Lumps and stems fall onto the middle of a mill's rotor and must be broken before the hammers get them. The part that does this also steadies the hammer pins. It turns anticlockwise from above at 2,840 rpm, with 9 N·m at peak. Sizes are in mm from the rotor's axis.

- It lies on a Ø36 hub, under an M12 nut with a Ø21.1 washer.
- Pins: three, at radius 42 and 120° apart. Their Ø7.97 ends rise 4.5 above the hub's face. Each pushes outward with about 550 of a hammer's 860 N, which acts above the pin's middle.
- Hammer heads rise past this part. Flung out, they start at radius 60. Folded, a head lies 36 to 48 out along its pin's bearing and 18 to 33 to the side.
- A tool must hold the rotor here while the nut is turned.
- Hard, dry food; no rust.
- 1,500 a year.

Cutting and holding the pins can share one flat plate: three short arms for the pins and three long ones as knives between them. It is cut by laser from 4.76 mm 420 stainless and hardened to 52 HRC.

The short arms are 20 mm wide round Ø8.1 holes. Over the 4 mm of a pin's end that bear, its push gives 550 / (8 × 4) = 17 MPa. The centre hole is Ø12.3, loose on the thread, so the pins locate the plate, and it is balanced on their holes.

The knives reach radius 58 in the middle of their square ends and 58.9 at the corners, 1.1 mm short of the radius where the flung-out hammer heads start. At 20 mm wide they pass a folded head by about 5. Their leading sides are ground to 30° from radius 34 outward, with a land of 0.4 mm left at the edge. If one tip takes all the torque, it sees 9 / 0.058 = 155 N. The unground 12.4 mm of width then carries 30 MPa. A pebble's blow on the rigid knives is still to be tested.

Two Ø6.5 holes at radius 20 take a face spanner, clear of the washer.

CAD program (FreeCAD, mm):

```python
"""Knife plate. Three short arms hold the hammer pins; three long ones are knives, bevelled on the leading side."""

import math
import FreeCAD as App
import Part
from FreeCAD import Vector

HAMMERS = 3
PIN_AT = 42
PIN_END_D = 8
KNIFE_T = 4.76
KNIFE_AT = 58
KNIFE_W = 20
KNIFE_HUB_R = 26
KNIFE_HOLE = PIN_END_D + 0.1
SPANNER_HOLE_D, SPANNER_AT = 6.5, 20  # a face spanner holds the rotor while its nut is turned
EDGE_FROM, EDGE_ANGLE, EDGE_LAND = 34, 30, 0.4
STUD_D = 12
ROOT_R = 3
AXIS = Vector(0, 0, 1)


def tan(degrees):
    return math.tan(math.radians(degrees))


def evenly(count, start=0):
    """Bearings at even steps round the shaft."""
    return [start + k * 360 / count for k in range(count)]


def hole(radius, at=0, az=0):
    cylinder = Part.makeCylinder(radius, KNIFE_T, Vector(at, 0, 0))
    return cylinder.rotated(Vector(), AXIS, az)


edge, between = KNIFE_W / 2, 180 / HAMMERS


def arm(reach, end, az):
    """Edges of one arm with its root fillets, then the hub's arc to the next arm."""
    r = KNIFE_HUB_R + ROOT_R
    centre = Vector(math.sqrt(r**2 - (edge + ROOT_R)**2), edge + ROOT_R, 0)
    on_hub = centre * (KNIFE_HUB_R / r)
    on_arm = Vector(centre.x, edge, 0)
    middle = centre + (on_hub + on_arm - centre * 2).normalize() * ROOT_R
    low_hub, low_middle, low_arm = [Vector(p.x, -p.y, 0) for p in (on_hub, middle, on_arm)]
    next_hub = App.Rotation(AXIS, between).multVec(low_hub)
    hub_middle = App.Rotation(AXIS, between / 2).multVec(Vector(KNIFE_HUB_R, 0, 0))
    curves = [
        Part.Arc(low_hub, low_middle, low_arm),
        Part.LineSegment(low_arm, Vector(reach, -edge, 0)),
        end,
        Part.LineSegment(Vector(reach, edge, 0), on_arm),
        Part.Arc(on_arm, middle, on_hub),
        Part.Arc(on_hub, hub_middle, next_hub),
    ]
    return [c.toShape().rotated(Vector(), AXIS, az) for c in curves]


pin_end = Part.Arc(Vector(PIN_AT, -edge, 0), Vector(PIN_AT + edge, 0, 0), Vector(PIN_AT, edge, 0))
knife_end = Part.LineSegment(Vector(KNIFE_AT, -edge, 0), Vector(KNIFE_AT, edge, 0))
flat = []
for az in evenly(HAMMERS):
    flat += arm(PIN_AT, pin_end, az)
    flat += arm(KNIFE_AT, knife_end, az + between)
plate = Part.Face(Part.Wire(flat)).extrude(Vector(0, 0, KNIFE_T))

holes = [hole(STUD_D / 2 + 0.15)]
holes += [hole(KNIFE_HOLE / 2, PIN_AT, az) for az in evenly(HAMMERS)]
holes += [hole(SPANNER_HOLE_D / 2, SPANNER_AT, az) for az in evenly(2)]
plate = plate.cut(holes)

corners = [
    Vector(EDGE_FROM, edge, EDGE_LAND),
    Vector(EDGE_FROM, edge, KNIFE_T),
    Vector(EDGE_FROM, edge - (KNIFE_T - EDGE_LAND) / tan(EDGE_ANGLE), KNIFE_T),
]
bevel = Part.Face(Part.makePolygon(corners + corners[:1])).extrude(Vector(KNIFE_AT, 0, 0))
for az in evenly(HAMMERS, between):
    plate = plate.cut(bevel.rotated(Vector(), AXIS, az))

result = plate
Part.show(result)
```
